An 18 kg laser module lies across the rear of our printer, and must slide out backwards through the service door. It needs a track under each end, 453 mm apart.

Take the centre line of the middle cross rail as zero and measure to the rear. The last cross rail is at 255 mm. Both are welded steel tubes, 30 mm wide, with level tops. The door opening's lower edge stands 4.5 mm above those tops.

The laser has flanges 5 mm thick, and is held by three M6 x 12 screws from above: on the left at 50 and 255 mm, on the right at 255 mm only. A 2 mm bulkhead crosses the track at 15 to 17 mm, with a notch 27 mm wide and 11 mm high.

While it is being slid, the full weight may rest on one track. The bay is dry. Quantity: 120 a year.

Laid straight on the rails, the laser would catch on the door's lower edge. A flat bar 10 mm thick lifts it 5.5 mm clear of that edge, and still passes the bulkhead's notch.

The bar is S235, 25 mm wide and sawn to 271 mm. That gives it 23 mm of bearing on each rail, where it is welded. Between the rails it spans 225 mm. With all 18 kg at mid-span the moment is 177 x 225 / 4 = 9960 N mm. Even with a 6 mm hole there, 19 x 10² / 6 = 317 mm³ remains, so the stress is 31 MPa.

Two M6 threads go through the bar, 58 mm from the front end and 8 mm from the rear one. The screws enter 7 mm, and end 3 mm above the rail. The right-hand bar leaves its front hole empty, so one part serves both sides. The threads are tapped in a jig, and stay bare when the frame is powder-coated.

The part in OpenSCAD (millimetres):

```openscad
/* Laser runner. The origin is the middle of its underside, 127.5 behind the centre line of the middle cross rail; y runs to the rear.
   The Y and Z constants are places in the machine, from its front and from the floor. */

$fn = 96;
eps = 0.01;

function grown(ends, by) = [ends[0] - by, ends[1] + by];
function mid(ends) = (ends[0] + ends[1]) / 2;
function length_of(ends) = ends[1] - ends[0];

BASE_Z = [72, 80];  // base plate
SEAM_Y = [435, 437];  // the bulkhead's front and back
TUBE = 30;
MIDDLE_Y = SEAM_Y[0] - TUBE / 2;
REAR_Y = 675;
SILL = BASE_Z[1] + TUBE;
RUNNER_Y = grown([MIDDLE_Y, REAR_Y], 8);  // flat that the laser slides on
RUNNER_WIDTH = 25;
RUNNER_Z = [SILL, SILL + 10];
LASER_BOLT_D = 6;
LASER_BOLT_Y = [REAR_Y, 470];

// The tapped holes of the laser's joint, right through the runner.
module tapped() {
    for (y = LASER_BOLT_Y)
        translate([0, y - mid(RUNNER_Y), -eps])
            cylinder(d = LASER_BOLT_D, h = length_of(RUNNER_Z) + 2 * eps);
}

difference() {
    translate([-RUNNER_WIDTH / 2, -length_of(RUNNER_Y) / 2, 0])
        cube([RUNNER_WIDTH, length_of(RUNNER_Y), length_of(RUNNER_Z)]);
    tapped();
}
```
